Please shape the front cover of the robot's lower body; 300 a year. Datum: floor between the drive wheels, X forward, Z up.

It meets the rear cover on the plane x = 0. There the outer half width is 213 mm at z = 320, 208 at 490, 189 at 640 and 152 at 770. A laser scanner needs a free slot up to z = 244. On top, the torso's hem hangs down to z = 806 in front, with its inner face at x = 74. An electronics panel behind has corners at x = 52, y = ±157, up to z = 670.

Five range sensors look out at z = 375: two sideways at x = 28, one forward at y = 0, and two at the front corners at y = ±150, turned about 48 degrees outward. Each has two 16 mm cans, 26 apart. A 66 mm loudspeaker sits in front at z = 670. Stay inside the bumper, x = 305 and y = ±255. Expect knocks, 75 N pushes and daily disinfectant.

Large, curved and only 300 a year: that suits ABS, vacuum formed over a plug and painted. The wall is 3 mm after forming. Shell and plug ends take 0.48 m2 of sheet from a footprint of 0.22, a stretch of about 2.2, so the sheet starts at about 6.5 mm; one of 3 mm would end near 1.4.

The shell must come off the plug forward. It is widest at the seam, and its sides lean in 3 degrees from there. In plan it is egg-shaped. It stands 254 mm forward at z = 320, 51 behind the bumper's face, and draws back to about 67 at the top. A rounded nose turns knocks aside and stiffens the thin sheet.

The lower edge is at 244, the top of the scanner's slot. The upper edge is at 810, behind the torso's hem and 4 mm above the hem's lower edge, so no gap shows.

Ten 16 mm holes take the sensors' cans, square to the surface, so that each looks straight out. The loudspeaker needs no opening of its own size: 24 holes of 4 mm in three rings let the sound out and keep fingers off the cone.

The model, in FreeCAD:

```python
"""Skirt front."""

import math
import FreeCAD as App
import Part
from FreeCAD import Vector

SIDES = (1, -1)  # left, right
WALL = 3  # vacuum-formed shells
BOND = 0.15  # from the seam plane to the shell's edge, half the gap between the covers
DRAFT = 3
SLOT_TOP = 244
SKIRT = [
    (120, -263, 247, 207, 5, 2.5),
    (230, -264, 253, 211, 5, 2.5),
    (320, -262, 254, 213, 5, 2.5),
    (410, -256, 246, 212, 5, 2.5),
    (490, -249, 231, 208, 5, 2.45),
    (565, -240, 211, 201, 4.8, 2.4),
    (640, -229, 183, 189, 4.6, 2.35),
    (715, -216, 146, 172, 4.4, 2.3),
    (770, -203, 107, 152, 4, 2.25),
    (815, -186, 62, 127, 3.6, 2.2),
]
SKIRT_SPLIT = 0  # the seam lies on the widest line
SKIRT_FRONT_TOP = 810
RANGER_Z, RANGER_D, RANGER_PITCH = 375, 16, 26
SPEAKER_Z = 670


def blend(rows, count):
    """Rows at even steps on smooth curves through the given ones."""
    steps = [math.dist(a[:4], b[:4]) for a, b in zip(rows, rows[1:])]
    rates = [[(v - u) / h for u, v in zip(a, b)] for a, b, h in zip(rows, rows[1:], steps)]
    between = [[(p * k + q * h) / (h + k) for p, q in zip(a, b)] for a, b, h, k in zip(rates, rates[1:], steps, steps[1:])]
    slopes, out = [rates[0], *between, rates[-1]], []
    for i in range(count):
        s, k = i * sum(steps) / (count - 1), 0
        while k < len(steps) - 1 and s > steps[k]:
            s, k = s - steps[k], k + 1
        t, h = s / steps[k], steps[k]
        weights = ((1 + 2 * t) * (1 - t) ** 2, t * t * (3 - 2 * t), t * (1 - t) ** 2 * h, t * t * (t - 1) * h)
        out.append([sum(w * v for w, v in zip(weights, four)) for four in zip(rows[k], rows[k + 1], slopes[k], slopes[k + 1])])
    return out


def outline(row, split, count=48):
    """Points round one row. Both halves lean in from the parting plane by the draft."""
    z, back, front, half, full_back, full_front = row
    lean = math.tan(math.radians(DRAFT))
    points = []
    for k in range(count):
        c, s = math.cos(k * math.tau / count), math.sin(k * math.tau / count)
        depth, n = (front - split, full_front) if c > 0 else (split - back, full_back)
        r = (abs(c) ** n + abs(s) ** n) ** (-1 / n)
        points.append(Vector(split + depth * r * c, (half - lean * abs(depth * r * c)) * r * s, z))
    return points


def lofted(rows, inset, split, count=22):
    """A smooth solid along Z through the rows, with its surface moved in by the inset."""
    rings, sections = [outline(row, split) for row in blend(rows, count)], []
    for i, ring in enumerate(rings):
        below, above, points = rings[max(i - 1, 0)], rings[min(i + 1, count - 1)], []
        for j, point in enumerate(ring):
            normal = (ring[(j + 1) % len(ring)] - ring[j - 1]).cross(above[j] - below[j])
            normal.normalize()
            if i in (0, count - 1):
                flat = 1 - normal.z**2
                normal = Vector(normal.x / flat, normal.y / flat, 0)
            points.append(point - normal * inset)
        curve = Part.BSplineCurve()
        curve.interpolate(Points=points, PeriodicFlag=True, Parameters=[float(k) for k in range(len(points) + 1)])
        sections.append(Part.Wire([curve.toShape()]))
    return Part.makeLoft(sections, True, False, False, 8)


def block(x, y, z):
    """A box between two values on each axis."""
    return Part.makeBox(x[1] - x[0], y[1] - y[0], z[1] - z[0], Vector(x[0], y[0], z[0]))


def both(size):
    return (-size, size)


def pierce(body, places, d, length=16):
    """Holes through a wall, each along the Z of its place."""
    drills = []
    for place in places:
        axis = place.Rotation.multVec(Vector(0, 0, 1))
        drills.append(Part.makeCylinder(d / 2, length, place.Base - axis * (length / 2), axis))
    return body.cut(drills)


def shifted(x, y=0):
    return App.Placement(Vector(x, y, 0), App.Rotation())


def spot(body, start, way):
    """Where a line from inside leaves a body: Z along the outward normal, X level."""
    start, way = Vector(*start), Vector(*way)
    inside = Part.makeLine(start, start + way * 400).common(body)
    point = max((v.Point for v in inside.Vertexes), key=lambda p: p.dot(way))
    side = max(body.Faces, key=lambda f: f.Area)
    normal = side.normalAt(*side.Surface.parameter(point))
    level = Vector(0, 0, 1).cross(normal)
    level.normalize()
    return App.Placement(point, App.Rotation(level, normal.cross(level), normal, "ZXY"))


def ranger_seats(body):
    """Front flanks, front corners and front."""
    lines = [*((28, 0, (0, side, 0)) for side in SIDES), *((0, y, (1, 0, 0)) for y in (150, -150, 0))]
    return [spot(body, (x, y, RANGER_Z), way) for x, y, way in lines]


def cans(body):
    return [seat * shifted(side * RANGER_PITCH / 2) for seat in ranger_seats(body) for side in SIDES]


def grille(body):
    """The speaker's holes"""
    seat, places = spot(body, (0, 0, SPEAKER_Z), (1, 0, 0)), []
    for radius, count in ((7, 4), (16, 8), (25, 12)):
        for k in range(count):
            angle = math.tau * (k + 0.5) / count
            places.append(seat * shifted(radius * math.cos(angle), radius * math.sin(angle)))
    return places


def half_shell(outer, inner, x, z):
    return outer.common(block(x, both(300), z)).cut(inner)


skirt_body = lofted(SKIRT, 0, SKIRT_SPLIT)
skirt_inside = lofted(SKIRT, WALL, SKIRT_SPLIT)

shell = half_shell(skirt_body, skirt_inside, (SKIRT_SPLIT + BOND, 300), (SLOT_TOP, SKIRT_FRONT_TOP))
shell = pierce(shell, cans(skirt_body), RANGER_D)
shell = pierce(shell, grille(skirt_body), 4)

result = shell
Part.show(result)
```
